- Belt-driven wheel of an underwater pool robot; 60,000 needed yearly.
- Datum: the tyre's inner side face, on the axis; z outward; mm.
- Tyre: elastic, 39 wide, 204 outside. Its bore is 190 across from z 2.5 to 32, then 179.5 out to z 36. Eighteen evenly spaced pockets in the wider bore, 7.1 long round it and 3.1 wide, are centred on z 19.5 and reach out to radius 97.35. It must neither slip nor walk off.
- Two ball bearings, 28 outside and 8 wide, at z 2 to 10 and 18 to 26.
- Driven pulley: bolts against z 3 with three 3.9 screws on radius 27, and is centred by a 34.25 bore from z 0 to 3.
- Snap-in hub cap: 30 across, seated at z 30, bead 28.5 across; the owner prises it out.
- Loads: 200 N on the tread, 6 N m peak from the pulley.
- Chlorinated water, sun.

A wheel in sun and chlorine suits ASA, and one moulding can hold rim, dish, hub and pulley bosses. Eighteen lugs, 7 x 3 mm and 1.8 mm high, stand round the rim. They lie in the tyre's pockets, hold it sideways and drive it: 6 N m at 95.5 mm radius is 63 N, or 3.5 N a lug.

The dish is 3 mm thick and stiffened by three hollow spokes and three ribs to the hub. Draft would leave the bearing seats conical, so both are moulded small and bored to 27.95 mm, a light press on the 28 mm rings.

The hub is 34 mm outside and centres the pulley, while three bosses take its screws. A groove just outboard of the outer seat catches the cap's bead, and a 5 mm notch beside it lets a blade in to prise the cap out.

CAD program (build123d, mm):

```python
"""Rear wheel."""

import math
from build123d import *

WALL = 3.0
DRAFT, LEAST_DRAFT = 1.0, 0.6
BIG_PILOT = 3.1
BIG_BOSS = 8.4
TYRE_W = 39
RIM_R, RIM_LIP_R, RIM_FROM, RIM_STEP = 95.5, 90.3, 2.5, 32
DISH_R, DISH_Z = 79, 28
SPOKE_ROOT, SPOKE_END, SPOKE_CROWN, SPOKE_SWEEP, SPOKE_FLANK = 36, (102, 19), 38, 550, 22
SPOKE_GROOVE = (50, 36, 6, 3)  # middle, and the cutting body's half length, radius and depth
TREADS = 18
RIM_LUG = (7, 3, 1.8)  # length, width, height; one under each pad of the tread holds the tyre on and drives it
CAP_D = 30
CAP_SEAT = 30
PRY_W = 5
CAP_GROOVE = (26.3, 27.8)
CAP_GROOVE_D = 28.8
BEARING_D = 28
BEARING_W = 8
BEARING_AT = (2, 18)
HUB_D, HUB_BORE = 34, BEARING_D - 0.05
MODULE = 2
BACKLASH = 0.4
RING_TEETH = 90
RING_ADDENDUM = 1.3
PULLEY_SCREW_R = 27


def tan(degrees):
    return math.tan(math.radians(degrees))


def polar(r, degrees, about=(0, 0)):
    return about[0] + r * math.cos(math.radians(degrees)), about[1] + r * math.sin(math.radians(degrees))


def outline(corners, grow=0.0):
    """A closed outline through corners (u, v) or (u, v, radius), moved outward by grow."""
    p = [Vector(*c[:2]) for c in corners]
    hand = math.copysign(1, sum(a.X * b.Y - a.Y * b.X for a, b in zip(p, p[1:] + p[:1])))
    ends = []
    for k, c in enumerate(corners):
        a, b = (p[k] - p[k - 1]).normalized(), (p[(k + 1) % len(p)] - p[k]).normalized()
        out = (Vector(a.Y, -a.X) + Vector(b.Y, -b.X)) * (hand / (1 + a.dot(b)))
        tip, turn = p[k] + out * grow, math.atan2(a.cross(b).Z, a.dot(b))
        if len(c) > 2 and c[2]:
            r = max(c[2] + grow * math.copysign(1, turn * hand), 0.2)
            leg = r * math.tan(abs(turn) / 2)
            ends.append((tip - a * leg, tip + (b - a).normalized() * r * (1 / math.cos(turn / 2) - 1), tip + b * leg))
        else:
            ends.append((tip,))
    edges = []
    for here, there in zip(ends, ends[1:] + ends[:1]):
        if len(here) > 1:
            edges.append(Edge.make_three_point_arc(*here))
        if (there[0] - here[-1]).length > 1e-4:
            edges.append(Edge.make_line(here[-1], there[0]))
    return Wire(edges)


def prism(corners, a, b, plane=Plane.XY, draft=0.0, grow=0.0):
    """The outline pulled from a to b along the plane's normal, narrowing by the draft."""
    foot = plane.offset(a) * outline(corners, grow)
    if not draft:
        return Solid.extrude(Face(foot), plane.z_dir * (b - a))
    return Solid.make_loft([foot, plane.offset(b) * outline(corners, grow - abs(b - a) * tan(draft))], ruled=True)


def across(corners, x0, x1, draft=0.0, grow=0.0):
    """A side profile (y, z) pulled along x."""
    return prism(corners, x0, x1, Plane.YZ, draft, grow)


def along(corners, y0, y1, draft=0.0, grow=0.0):
    """A front profile (x, z) pulled along y."""
    return prism(corners, -y0, -y1, Plane.XZ, draft, grow)


def rod(at, d, length, way=(0, 0, 1), draft=0.0):
    """A round pin or hole from at, narrowing by the draft."""
    plane = Plane(at, z_dir=way)
    if not draft:
        return Solid.make_cylinder(d / 2, length, plane)
    return Solid.make_cone(d / 2, d / 2 - length * tan(draft), length, plane)


def turned(profile):
    """A profile (r, z) revolved about z."""
    return Solid.revolve(Face(Plane.XZ * outline(profile)), 360, Axis.Z)


def ring_of(shape, count, first=0.0):
    return [shape.rotate(Axis.Z, first + 360 * k / count) for k in range(count)]


def pilot(at, length, way=(0, 0, -1), d=BIG_PILOT):
    """The hole for a thread-forming screw, from its mouth, with a lead-in."""
    r = d / 2 + 0.02
    return Plane(at, z_dir=way) * turned([(0, 0), (r + 0.4, 0), (r, 0.6), (r - length * tan(LEAST_DRAFT), length), (0, length)])


def tooth_ring(teeth, grow=0.0, tip=None, root=None):
    """Involute teeth of 20 degrees, the first on +x, each face moved outward by grow."""
    pitch = MODULE * teeth / 2
    base, tip, root = pitch * math.cos(math.radians(20)), tip or pitch + MODULE, root or pitch - 1.25 * MODULE
    involute = lambda r: math.degrees(math.sqrt((r / base) ** 2 - 1) - math.acos(base / r)) if r > base else 0
    half = lambda r: 90 / teeth + involute(pitch) - involute(r) + math.degrees(grow / base)
    foot = max(base, root + grow + 0.3) if base > root else root + grow
    radii, edges = [foot, (foot + tip + grow) / 2, tip + grow], []
    for k in range(teeth):
        mid = 360 * k / teeth
        rise, fall = [polar(r, mid - half(r)) for r in radii], [polar(r, mid + half(r)) for r in radii[::-1]]
        gap = [fall[-1], polar(root + grow, mid + half(foot)), polar(root + grow, mid + 360 / teeth - half(foot)), polar(foot, mid + 360 / teeth - half(foot))]
        edges += [Edge.make_three_point_arc(*rise), Edge.make_line(rise[-1], fall[0]), Edge.make_three_point_arc(*fall)]
        edges += [Edge.make_line(a, b) for a, b in zip(gap, gap[1:]) if math.dist(a, b) > 1e-3]
    return Wire(edges)


def toothed(ring, z0, z1, grow):
    """Teeth from z0 to z1, thinning by the least draft."""
    return Solid.make_loft([Pos(0, 0, z0) * ring(grow), Pos(0, 0, z1) * ring(grow - abs(z1 - z0) * tan(LEAST_DRAFT))], ruled=True)


PULLEY_SCREWS = [polar(PULLEY_SCREW_R, 120 * k) for k in range(3)]


def spokes(wall=0.0):
    """The three spokes that rise from the dish, with their grooves and the cap's hollow."""
    reach, half = SPOKE_END
    star = [(*tuple(Vector(u, v).rotate(Axis.Z, 120 * k))[:2], r) for k in range(3) for u, v, r in ((reach, -half, 0), (reach, half, 0), (*polar(SPOKE_ROOT, 60), 9))]
    crown = Solid.make_sphere(SPOKE_SWEEP - wall, Plane((0, 0, SPOKE_CROWN - SPOKE_SWEEP), z_dir=(1, 0, 0)).rotated((90, 0, 0)))
    ridge = prism(star, 20, 40, draft=SPOKE_FLANK, grow=(DISH_Z - 20) * tan(SPOKE_FLANK) - wall) & crown
    if not wall:
        ridge = ridge.fillet(3.5, [e for e in ridge.faces().filter_by(GeomType.SPHERE).edges() if math.hypot(e.center().X, e.center().Y) < reach - 10])
    middle, length, r, deep = SPOKE_GROOVE
    tips = [(s * (length + 3 * wall), 0) for s in (-1, 1)]
    lens = Solid.revolve(Face(Wire([Edge.make_three_point_arc(tips[0], (0, r + wall), tips[1]), Edge.make_line(*tips)])), 360, Axis.X)
    groove = Pos(middle, 0, SPOKE_CROWN - middle ** 2 / (2 * SPOKE_SWEEP) + r - deep) * Rot(0, math.degrees(middle / SPOKE_SWEEP), 0) * Rot(90, 0, 0) * lens
    hollow = turned([(0, CAP_SEAT - wall), (CAP_D / 2 + 0.5 + wall / 2, CAP_SEAT - wall, 1), (23 + 1.3 * wall, 42), (0, 42)])
    return ((ridge & rod((0, 0, DISH_Z - 2 - wall), 2 * (RIM_LIP_R - 2), 20)) - ring_of(groove, 3)) - hollow


def rim_lugs(grow=0.0):
    (length, wide, high), mid = RIM_LUG, TYRE_W / 2
    low, top, r = mid - wide / 2 - grow, mid + wide / 2 + grow, RIM_R + high + grow
    lug = along([(RIM_R - 2, top), (r - 0.1, top, 0.5), (r, mid), (r - 0.1, low, 0.5), (RIM_R - 2, low)], -length / 2 - grow, length / 2 + grow)
    return ring_of(lug, TREADS)


bored = True
toothed_rim = False
bored = bored

rim = lambda z: (RIM_R - abs(z - TYRE_W / 2) * tan(LEAST_DRAFT), z)
inner, outer = BEARING_AT
seat, shoulder = HUB_BORE / 2, inner + BEARING_W
mouth, floor = (seat, seat) if bored else (seat - 0.2, seat - 0.4)
room = turned([(0, 0), (94, 0), (94, RIM_STEP - WALL), (84, RIM_STEP - WALL, 2), (DISH_R + 1.5, DISH_Z - WALL, 4), (0, DISH_Z - WALL)]) + (spokes(WALL) & rod((0, 0, 0), 2 * DISH_R + 1, 40, draft=DRAFT))
# hub, ribs, and the ring gear or the pulley's bosses
ribs = ring_of(along([(16, WALL + 1), (22, WALL + 1), (42, 26), (42, 40), (16, 40)], -3, 3) & across([(-0.8, WALL), (0.8, WALL), (1.15, 40), (-1.15, 40)], 10, 50), 3, 60)
if toothed_rim:
    room &= toothed(lambda grow: tooth_ring(RING_TEETH, grow, MODULE * (RING_TEETH / 2 + 1.2), MODULE * RING_TEETH / 2 - RING_ADDENDUM), 1, 40, BACKLASH / 2)
else:
    room &= rod((0, 0, 1), 2 * (RIM_R - WALL), 39, draft=LEAST_DRAFT)
    room -= [rod((u, v, WALL), BIG_BOSS - 0.4, 37, draft=-LEAST_DRAFT) for u, v in PULLEY_SCREWS]
with BuildPart() as part:
    add(turned([(0, RIM_FROM), rim(RIM_FROM), rim(TYRE_W / 2), rim(RIM_STEP - 0.6), (RIM_R - 0.7, RIM_STEP), (RIM_LIP_R, RIM_STEP), (RIM_LIP_R - 0.1, TYRE_W - 1), (RIM_LIP_R - 0.7, TYRE_W - 0.5),
                (87.8, TYRE_W - 0.5), (87.1, TYRE_W - 1.1), (86, 33, 3), (81.5, 31.5, 3), (DISH_R, DISH_Z, 3), (0, DISH_Z)]))
    add([spokes(), *rim_lugs()])
    add(room - ribs, mode=Mode.SUBTRACT)
    add(rod((0, 0, 0), HUB_D, CAP_SEAT - 0.5, draft=-LEAST_DRAFT))
    if not toothed_rim:
        add([pilot((u, v, WALL), 29.5, (0, 0, 1)) for u, v in PULLEY_SCREWS], mode=Mode.SUBTRACT)
    chamfer = seat + 0.6 - mouth
    add(turned([(0, 0), (seat + 0.6, 0), (mouth, chamfer), (floor, shoulder), (13.1, shoulder), (12.95, outer), (floor, outer), (mouth, CAP_SEAT - chamfer),
                (seat + 0.6, CAP_SEAT), (seat + 0.6, 40), (0, 40)]), mode=Mode.SUBTRACT)
    add(along([(0, CAP_SEAT - 1.2), (16.3, CAP_SEAT - 1.2), (21.5, 38), (0, 38)], -PRY_W / 2, PRY_W / 2).rotate(Axis.Z, 60), mode=Mode.SUBTRACT)  # to prise the cap out
    if bored:
        add(rod((0, 0, CAP_GROOVE[0]), CAP_GROOVE_D, CAP_GROOVE[1] - CAP_GROOVE[0]), mode=Mode.SUBTRACT)

result = part.part
```
